An idler gear in a robot's gearbox turns on a fixed pin that stands out from an aluminium lid. The lid has a 32 mm bore, 13 mm deep, with an M6 thread in its floor. The gear's double-row bearing, 15 × 35 × 15.9, must sit between 28 and 43.9 mm from the lid's face. The gear itself starts at 26 mm, and its lip leaves a 31 mm opening round the pin. Both meshes push the same way, together about 1020 N at peak. The bearing's inner ring has to slide on and then be clamped, by an M6 screw with a washer 20 across and 5 thick under its head. Plan for 300 a year.

With the load 36 mm out from soft metal, the foot needs to be broad. It is 32.04 across in the 32 bore, a press fit over the full 13 mm. From there the pin steps down: 28 for the next 22 mm, which stops 4 mm short of the gear, then 20 through the gear's lip, then 14.99 for the bearing to slide on.

The 20 mm step is the shoulder for the inner ring. One M6 screw runs through a 6.6 hole along the whole pin into the lid; by its washer it clamps the ring, and so holds the pin in its bore as well. For that the seat is 15.4 long, 0.5 less than the ring's nominal width. A ring can be 0.12 narrower, so on a seat of the full 15.9 the washer could land on the pin's end and leave the ring loose; at 15.4 even the narrowest ring stands 0.38 proud of the pin. At the bearing seat's root, 1020 N on 8 mm gives about 26 MPa, so plain C45 does. It is turned from bar, both seats in one chucking so that they are concentric.

The part in build123d (millimetres):

```python
"""Roll idler pin. z runs outward from the floor of the lid's bore, so the lid's face lies at z = 13."""

import math
from typing import NamedTuple
from build123d import *

STOCK = 3  # on cast faces that are machined
DRAFT = 1.5
LEAD_IN = 0.5
O_RING_LEAD = (1.2, 1.2 / math.tan(math.radians(30)))  # width and depth of the lead-in on a bore that takes an O-ring; no chamfer mill gives 20 degrees
PRESS = 0.04  # interference on the diameter
SEAT = 0.01  # play on the diameter of the bearing's seat, so that the ring slides on
SLOT_PLAY, SLOT_ROOM = 0.02, 0.5  # of a dowel in its slot: across, and toward each end
CLEAR = {3: 3.4, 4: 4.5, 5: 5.5, 6: 6.6, 8: 9, 10: 11, 12: 13.5, 16: 17.5, 20: 24}
KEYS = {15: (5, 5, 3, 2.3), 22: (6, 6, 3.5, 2.8), 30: (8, 7, 4, 3.3), 35: (10, 8, 5, 3.3)}  # DIN 6885, by shaft: width, height, depth in shaft, in hub


def level(z, x=0, y=0, out=1):
    return Plane((x, y, z), (1, 0, 0), (0, 0, out))


def along(x, y=0, z=0, out=1):
    return Plane((x, y, z), (0, 1, 0), (out, 0, 0))


class Seat(NamedTuple):
    """Stepped bore under a plane: (diameter, depth), widest first; depth 0 faces the plane. cored: the hole that is cast. sealed: the step that an O-ring goes into.
    The step under a faced mouth has a lead-in, and so has the step eased."""
    on: Plane
    steps: list
    cored: float = 0
    stock: float = STOCK + 1
    sealed: float = 0
    eased: float = 0


class Spigot(NamedTuple):
    """A round of diameter d that stands high under a plane, cleared out to the diameter reach."""
    on: Plane
    d: float
    high: float
    reach: float


class Pad(NamedTuple):
    """A face milled flat within a belt of circles."""
    on: Plane
    circles: list
    stock: float = STOCK + 1


class Holes(NamedTuple):
    """Equal holes; z of each place points out of the metal. thread: the tap's size; depth: of the thread or the full diameter."""
    at: list
    d: float
    depth: float
    through: bool = True
    thread: float = 0
    pitch: float = 0
    reamed: bool = False

    @property
    def drilled(self):
        return self.depth + (0 if self.through else 3 * self.pitch + self.reamed)


class Slot(NamedTuple):
    """A slot for a dowel of diameter d. It runs along x of its place, toward the pilot or dowel that centres the piece, so it only clocks."""
    at: Location
    d: float
    depth: float

    @property
    def circles(self):
        return [(s * SLOT_ROOM, 0, (self.d + SLOT_PLAY) / 2) for s in (-1, 1)]


def clear(at, size, depth):
    return Holes(at, CLEAR[size], depth)


def belt(circles):
    """The outline of a belt laid anticlockwise round circles (x, y, r); it runs hollow round those with r < 0."""
    if len(circles) == 1:
        return Face(Wire.make_circle(circles[0][2], level(0, *circles[0][:2])))
    pairs = list(zip(circles, circles[1:] + circles[:1]))
    normals = [math.atan2(y1 - y0, x1 - x0) - math.acos((r0 - r1) / math.hypot(x1 - x0, y1 - y0)) for (x0, y0, r0), (x1, y1, r1) in pairs]
    rim = lambda c, a: Vector(c[0] + c[2] * math.cos(a), c[1] + c[2] * math.sin(a))
    edges = []
    for (circle, following), came, goes in zip(pairs, normals[-1:] + normals, normals):
        turn = (goes - came) % math.tau if circle[2] > 0 else -((came - goes) % math.tau)
        edges += [Edge.make_three_point_arc(rim(circle, came), rim(circle, came + turn / 2), rim(circle, goes)), Edge.make_line(rim(circle, goes), rim(following, goes))]
    return Face(Wire(edges))


def slab(circles, on, thick, edge=0, draft=DRAFT):
    """A belt's outline raised from a plane with draft, its far edge rounded."""
    outline = belt(circles)
    solid = Solid.extrude_taper(outline, (0, 0, abs(thick)), draft) if draft else Solid.extrude(outline, (0, 0, abs(thick)))
    if edge:
        solid = solid.fillet(edge, solid.faces().sort_by(Axis.Z)[-1].edges())
    return (solid if thick > 0 else solid.mirror(Plane.XY)).moved(on.location)


def course(points):
    """The edges of a closed line in the xz plane through corners (r, z), or (r, z, radius) where they are rounded."""
    at, marks = [Vector(p[0], 0, p[1]) for p in points], []
    for k, point in enumerate(points):
        back, on = (at[k - 1] - at[k]).normalized(), (at[(k + 1) % len(at)] - at[k]).normalized()
        half, radius = math.radians(back.get_angle(on)) / 2, point[2] if len(point) > 2 else 0
        leg = radius / math.tan(half)
        marks.append((at[k] + back * leg, at[k] + (back + on).normalized() * radius * (1 / math.sin(half) - 1), at[k] + on * leg) if radius else (at[k],))
    edges = []
    for mark, following in zip(marks, marks[1:] + marks[:1]):
        edges += ([Edge.make_three_point_arc(*mark)] if len(mark) > 1 else []) + [Edge.make_line(mark[-1], following[0])]
    return edges


def contour(points):
    return Face(Wire(course(points)))


def spun(points, on=Plane.XY):
    """A contour revolved about the plane's normal."""
    return Solid.revolve(contour(points), 360, Axis.Z).moved(on.location)


def block(x0, x1, y0, y1, z0, z1):
    return Solid.make_box(x1 - x0, y1 - y0, z1 - z0, level(z0, x0, y0))


def cutters(feature):
    """The solids that a seat, spigot, pad, slot or set of holes takes away."""
    if isinstance(feature, Slot):
        return [slab(feature.circles, Plane(feature.at).offset(-feature.depth), feature.depth + 0.5, draft=0)]
    if isinstance(feature, Pad):
        return [slab(feature.circles, feature.on, feature.stock, draft=0)]
    if isinstance(feature, Spigot):
        r = feature.d / 2
        return [spun([(0, 0), (r - LEAD_IN, 0), (r, -LEAD_IN), (r, -feature.high), (feature.reach / 2, -feature.high), (feature.reach / 2, STOCK + 1), (0, STOCK + 1)], feature.on)]
    if isinstance(feature, Seat):
        points, top = [(0, feature.stock)], feature.stock
        for d, depth in feature.steps:
            wide, deep = O_RING_LEAD if d == feature.sealed else (LEAD_IN, LEAD_IN)
            points += [*[(d / 2 + wide, top)] * (top > 0), (d / 2 + wide, min(top, 0)), (d / 2, min(top, 0) - deep)] if top == 0 or d in (feature.sealed, feature.eased) else [(d / 2, top)]
            points.append((d / 2, top := -depth))
        return [spun([*points, (0, top)], feature.on)]
    r, major, end = feature.d / 2, (feature.thread or feature.d) / 2, -feature.drilled
    wall = [(major, end), (0, end)] if feature.through else [*([(major, -feature.depth), (r, -feature.depth)] if feature.thread else []), (r, end), (0, end - r * math.tan(math.radians(31)))]
    hole = spun([(0, 0.5), (major, 0.5), *wall])
    return [hole.moved(place) for place in feature.at]


def machine(*features):
    """Cuts the features from the piece that is being built."""
    for feature in features:
        add(cutters(feature), mode=Mode.SUBTRACT)


class Turned(NamedTuple):
    """A lathe piece along z from 0: (diameter, length) of each step outside, and of each step of its bore."""
    outer: list
    inner: list = []

    @property
    def length(self):
        return sum(length for _, length in self.outer)


def flank(steps, way):
    """Corners (r, z) along a lathe piece's steps, with a lead-in on each outside corner; way is 1 outside and -1 in a bore."""
    points, z = [], 0
    for k, (d, length) in enumerate(steps):
        ease = [LEAD_IN * (d > 0 and (j in (-1, len(steps)) or way * (d - steps[j][0]) > 4 * LEAD_IN)) for j in (k - 1, k + 1)]
        points += [(d / 2 - way * ease[0], z)] + [(d / 2, z + ease[0])] * bool(ease[0])
        z += length
        points += [(d / 2, z - ease[1])] * bool(ease[1]) + [(d / 2 - way * ease[1], z)]
    return points


def section(piece):
    return contour(flank(piece.outer, 1) + flank(piece.inner or [(0, piece.length)], -1)[::-1])


def hub_keyway(shaft, z0, z1):
    width, _, _, depth = KEYS[shaft]
    return block(0, shaft / 2 + depth, -(width + PRESS) / 2, (width + PRESS) / 2, z0, z1)


def key_shape(shaft, length, z, high):
    """A round-ended key, or its seat, on the +x side of a shaft along z."""
    width, _, depth, _ = KEYS[shaft]
    return slab([(0, z + way * (length - width) / 2, width / 2) for way in (-1, 1)], along(shaft / 2 - depth), high, draft=0)


IDLER_LIP = 2
IDLER_PINS = [Turned([(32 + PRESS, 13), *neck, (15 - SEAT, 15.4)]) for neck in ([(28, 22), (20, 4 + IDLER_LIP)], [(20, 1 + IDLER_LIP)])]  # roll, bend; the seat ends 0.5 short of the bearing's 15.9, so that the washer clamps the ring
IDLER_PIN_HOLES = [clear([level(pin.length).location], 6, pin.length) for pin in IDLER_PINS]
piece = IDLER_PINS[0]
holes = IDLER_PIN_HOLES[:1]
keys = ()
keyway = 0

with BuildPart() as part:
    revolve(section(piece), Axis.Z)
    machine(*holes)
    for key in keys:
        add(key_shape(*key, 12), mode=Mode.SUBTRACT)
    if keyway:
        add(hub_keyway(keyway, 0, piece.length), mode=Mode.SUBTRACT)

result = part.part
```
